A 38.1 mm steel ball turns in every direction in the opening of a housing, in a shop full of mill scale and grinding dust. We need a ring that wipes the ball and keeps it lightly oiled between services. Measure heights from the ball's centre.

- Below the ring: a flat steel shelf at 3.05 mm, 39 mm bore, flat out to 45.9 mm diameter.
- Above it: the cover's flat underside at 6.55 mm, with a 36.8 mm opening. Outside 37.6 mm diameter the underside curves down on a 12.5 mm radius.
- The ring must stay in place with no fixing of its own.
- Drag on the ball must stay very low, as plate is pushed by hand.
- It need not be watertight; there are drains below.
- 100,000 a year.

Felt does both jobs: it wipes, and it soaks up oil and gives it back slowly. A plain flat ring can be cut from sheet in one stroke of a steel-rule die, so the tool is cheap.

The space is 3.5 mm high at the opening. Sheet 4 mm thick is squeezed 0.5 mm there, and about 1.1 mm at its outer edge where the cover curves down. That grip holds the ring in place.

The bore is 37.3 mm. At the shelf's height the ball is 37.6 mm across, so only the lower edge of the bore touches, 0.15 mm deep. Higher up the ball curves away from the felt, which keeps the drag down. The bore is also wider than the cover's opening, so the cover shields the top of the ring.

The outside is 45.5 mm, which stays on the flat of the shelf. The web is then 4.1 mm, about as wide as the sheet is thick, and cuts cleanly.

CAD program (OpenSCAD, mm):

```openscad
// Seal, before it is squeezed. z = 0 is its underside, 3.05 above the ball's centre.

$fn = 96;

seal_t = 4;
seal_id = 37.3;
seal_od = 45.5;

eps = 0.01;

module seal() {
    difference() {
        cylinder(h = seal_t, d = seal_od);
        translate([0, 0, -eps])
            cylinder(h = seal_t + 2 * eps, d = seal_id);
    }
}

seal();
```
